Room air enters a wet blasting chamber through this part, drawn by an exhaust fan that keeps the chamber under slight suction. It sits in the cabinet's left wall, which is 6 mm thick and has a 77 mm square hole with 12 mm corners. Measure from the hole's centre and the wall's outside. The part is put in from the chamber side. A splash hood is then fixed over its inner end: the hood's rim is 112 mm square, its upper corners round to 26 mm and its lower ones sharp, and its cavity is 68 wide and reaches 34 mm above the centre. Outside, 150 mm is free before the edge of the bay. Make the passage as large as the hole allows. Slurry splashes the inner end, and the only load is the hood. 200 are needed each year.

The part is a square tube with a flange at its inner end. The tube measures 76 mm where it passes the wall, 0.5 mm clear of the hole on each side. With 4 mm walls the passage starts at 68 mm square, the same width as the hood's cavity.

The flange is 112 mm square and 4 mm thick. It laps the wall by 17.5 mm all round, which gives the bond its area, and its other face seats the hood's rim, all but the two sharp lower corners. These stand 10.8 mm past the flange's round ones, and resin paste fills the 4 mm between them and the wall.

I lay glass mat and epoxy by hand round a square mandrel. The mandrel has to draw out toward the flange, so every side tapers by 2° and the passage narrows to 61 mm at the outer end. The tube's outside is the rough side of the laminate, so I grind its first 6 mm to 76 mm and clear the resin from the root, until a plate with the 77 mm hole lies flat on the flange. The tube stands 92 mm out from the wall; each further 10 mm would cost 0.7 mm of width. The suction with this opening is still to be measured.

The part in CadQuery (millimetres):

```python
"""Air inlet."""

import cadquery as cq

WALL = 6  # the cabinet's wall
THIN_WALL = 4  # laminate of tube and flange
INLET_SIZE = 76
INLET_OUT = 92
INLET_R = 12
INLET_FLANGE = 112
INLET_DRAFT = 2


def rounded(width, height, radius):
    """A rectangle with round corners about the origin of a plane."""
    return cq.Sketch().rect(width, height).vertices().fillet(radius)


foot = cq.Workplane("XY", origin=(0, 0, -WALL - THIN_WALL))
inlet = (
    cq.Workplane("XY", origin=(0, 0, -WALL))
    .placeSketch(rounded(INLET_SIZE, INLET_SIZE, INLET_R))
    .extrude(INLET_OUT + WALL, taper=INLET_DRAFT)
)
flange = foot.placeSketch(rounded(INLET_FLANGE, INLET_FLANGE, 26)).extrude(THIN_WALL)  # bonding flange
bore = foot.placeSketch(
    rounded(INLET_SIZE - 2 * THIN_WALL, INLET_SIZE - 2 * THIN_WALL, INLET_R - THIN_WALL)
).extrude(INLET_OUT + WALL + THIN_WALL, taper=INLET_DRAFT)

result = inlet.union(flange).cut(bore)
```
